This is the base member of a restaurant serving robot, 29 mm above the floor; 2,000 are needed a year. Measured from the middle of the drive axle (x right as seen from the front, y to the rear), it joins four casters at (±136, ±168), whose wheels sweep a 52 mm radius through it and whose bridges stand on it with 5.5 mm holes at ±70, ±17 about each caster, the front two turned 20 degrees, outer ends to the rear; two suspension brackets at x = ±129, located by 5 mm dowels at y = -104 and -62; four M6 posts at (±192, ±86); two rubber stops for the suspension, on M6 screws at (±144, 41); two M4 pillars for the front skirt at (±70, -225); and battery, lidar and bumper parts with M4 screws. Plastic skirts with 2.5 mm walls surround it, out to x = ±243, y = -255 and y = 250; a switch edge 7.5 mm thick, stuck to its front rim, must fit inside them. Tyres 139 × 46 mm turn at x = ±185, and the axle caps, 38 × 48 mm at x = ±129, must drop out downward with the motors. Each caster brings up to 107 N at rest and knocks from 10 mm sills. The floor below is often wet.

Nearly everything in the base locates on this piece, so it is one flat plate with every position cut or drilled in it. I choose 5 mm S355, laser-cut, tapped and powder-coated. Five millimetres gives an M5 thread six turns, so 24 M5 screws, 14 M4 screws and the two M4 pillars need no nuts underneath, where they would cost ground clearance.

The caster openings are 110 mm across, 3 mm clear of the wheels' sweep. They leave a rim only about 10 mm wide at the front and back. The bridges' feet therefore stand to the sides of each opening, and S355 gives more reserve against sill knocks than S235 at the same thickness.

The tyre openings are 62 × 148 mm. A 78 × 58 mm opening runs into each, so that cap and motor come out from below. The dowel holes are reamed, because they set the two suspension pivots in line.

The model, in build123d:

```python
"""Bottom plate. The origin lies on its underside, 40.5 mm below the middle of the drive axle."""

import math
from build123d import *

SIDES = (-1, 1)


def four(x, y, about=(0, 0)):
    return [(about[0] + i * x, about[1] + j * y) for j in SIDES for i in SIDES]


def pair(x, y):
    return [(-x, y), (x, y)]


CLEAR = {3: 3.4, 3.5: 3.9, 4: 4.5, 5: 5.5, 6: 6.6}  # ISO 273 medium
BASE_W, BASE_D = 486, 500
CORNER_R, FRONT_R, FLANK_R = 105, 900, 1500
NOSE = 5
PLATE_T = 5
PLATE_INSET, FRONT_INSET = 6, 11
EDGE_END = -100
RAIL_HOLES = [(20, -234), (95, -229), (190, -200), (218, -112)]
POST_X = 192
POST_Y = 86
POSTS = four(POST_X, POST_Y)
SKIRT_PILLARS = pair(70, -225)
TYRE_D = 139
TYRE_W = 46
TRACK = 370
ARM_X = 129
ARM_W = 40
PIVOT_Y = -100
PIVOT_EDGE = 12
FORK_L = 58
FORK_Y = PIVOT_Y - PIVOT_EDGE + FORK_L / 2
FORK_HOLES, FORK_DOWELS = four(9, 21), [(0, -21), (0, 21)]
CLAMP_L = 46
DROOP_STOPS = pair(ARM_X + 15, 41)  # the rubber stops on which the suspension arms land
CASTER_X = 136
CASTER_Y = 168
CASTERS, SWIVEL_ROOM = four(CASTER_X, CASTER_Y), 55
CASTER_HOLES = four(22, 22)
BRIDGE_TURN = 20
BRIDGES_AT = [Location((x, y, 0), (0, 0, math.copysign(BRIDGE_TURN, x) * (y < 0))) for x, y in CASTERS]
BRIDGE_HOLES = four(70, 17)
STRAP_HOLES = four(63, 22)
STRAP_Y = 75
LIDAR_Y = -185
STAND_HOLES = pair(46, 0)
DOWEL_D = 5


def outline(points):
    """A face through corners (x, y) or (x, y, radius)."""
    spots = [Vector(*p[:2]) for p in points]
    radii = [p[2] if len(p) > 2 else 0 for p in points]
    if sum(a.cross(b).Z for a, b in zip(spots, spots[1:] + spots[:1])) < 0:
        spots, radii = spots[::-1], radii[::-1]
    corners = []
    for before, here, after, r in zip(spots[-1:] + spots, spots, spots[1:] + spots[:1], radii):
        u, v = (before - here).normalized(), (after - here).normalized()
        half = math.radians(u.get_angle(v)) / 2
        reach = r / math.tan(half)
        corners.append((here + u * reach, here + (u + v).normalized() * (r / math.sin(half) - r), here + v * reach) if r else (here,))
    edges = []
    for corner, following in zip(corners, corners[1:] + corners[:1]):
        if len(corner) == 3:
            edges.append(Edge.make_three_point_arc(*corner))
        if (corner[-1] - following[0]).length > 1e-6:
            edges.append(Edge.make_line(corner[-1], following[0]))
    return Face(Wire(edges))


def holes(spots, d, start, end, plane=Plane.XY):
    """Plain holes in the part that is being built."""
    add([Solid.make_cylinder(d / 2, end - start, Plane(plane.from_local_coords((*p, start)), z_dir=plane.z_dir)) for p in spots], mode=Mode.SUBTRACT)


def placed(spots, *frames):
    """Where a pattern of holes falls in each of the frames."""
    return [tuple((at * Pos(*p)).position)[:2] for at in frames for p in spots]


BRIDGE_SCREWS, CASTER_SCREWS = (placed(spots, *BRIDGES_AT) for spots in (BRIDGE_HOLES, CASTER_HOLES))
FORK_SCREWS, PLATE_DOWELS = ([(s * ARM_X + x, FORK_Y + y) for s in SIDES for x, y in spots] for spots in (FORK_HOLES, FORK_DOWELS))
STRAP_SCREWS = [(x, STRAP_Y + y) for x, y in STRAP_HOLES]
STAND_SCREWS = [(x, LIDAR_Y + y) for x, y in STAND_HOLES]
RAIL_SCREWS = [(s * x, y) for s in SIDES for x, y in RAIL_HOLES]
PLATE_TAPS = {4: STRAP_SCREWS + STAND_SCREWS + SKIRT_PILLARS + RAIL_SCREWS, 5: BRIDGE_SCREWS + FORK_SCREWS}


def base_plan(inset, nose=0):
    """The base from above: four gently bowed sides and four round corners."""
    flank = Vector(BASE_W / 2 - FLANK_R, 0)
    right = []
    for way, half in ((-1, BASE_D / 2 + nose), (1, BASE_D / 2)):
        end = Vector(0, way * (half - FRONT_R))
        a, b, c = FLANK_R - CORNER_R, FRONT_R - CORNER_R, (end - flank).length
        swing = math.degrees(math.acos((a * a + c * c - b * b) / (2 * a * c)))
        centre = flank + (end - flank).normalized().rotate(Axis.Z, way * swing) * a
        u, v = (centre - end).normalized(), (centre - flank).normalized()
        right += [centre + w * (CORNER_R - inset) for w in (u, (u + v).normalized(), v)][::-way]
    right.insert(3, Vector(BASE_W / 2 - inset, 0))
    ring = right + [Vector(0, BASE_D / 2 - inset)] + [Vector(-p.X, p.Y) for p in right[::-1]] + [Vector(0, inset - nose - BASE_D / 2), right[0]]
    return Face(Wire([Edge.make_three_point_arc(*ring[k:k + 3]) for k in range(0, 16, 2)]))


def bumper_zone(left=-BASE_W, end=EDGE_END):
    """The front of the base with both its corners."""
    return outline([(left, -BASE_D), (BASE_W, -BASE_D), (BASE_W, end), (left, end)])


with BuildPart() as plate:
    with BuildSketch():
        add([base_plan(PLATE_INSET) - bumper_zone(), base_plan(FRONT_INSET, NOSE) & bumper_zone()])
        with Locations(CASTERS):
            Circle(SWIVEL_ROOM, mode=Mode.SUBTRACT)
        with Locations(pair(TRACK / 2, 0)):
            RectangleRounded(TYRE_W + 16, TYRE_D + 9, 8, mode=Mode.SUBTRACT)
        with Locations(pair(ARM_X + 10, 0)):  # cap and motor come out downward
            RectangleRounded(ARM_W + 38, CLAMP_L + 12, 6, mode=Mode.SUBTRACT)
    extrude(amount=PLATE_T)
    holes(POSTS + DROOP_STOPS, CLEAR[6], 0, PLATE_T)
    holes(PLATE_DOWELS, DOWEL_D, 0, PLATE_T)
    for d, spots in PLATE_TAPS.items():
        holes(spots, d, 0, PLATE_T)

result = plate.part
```
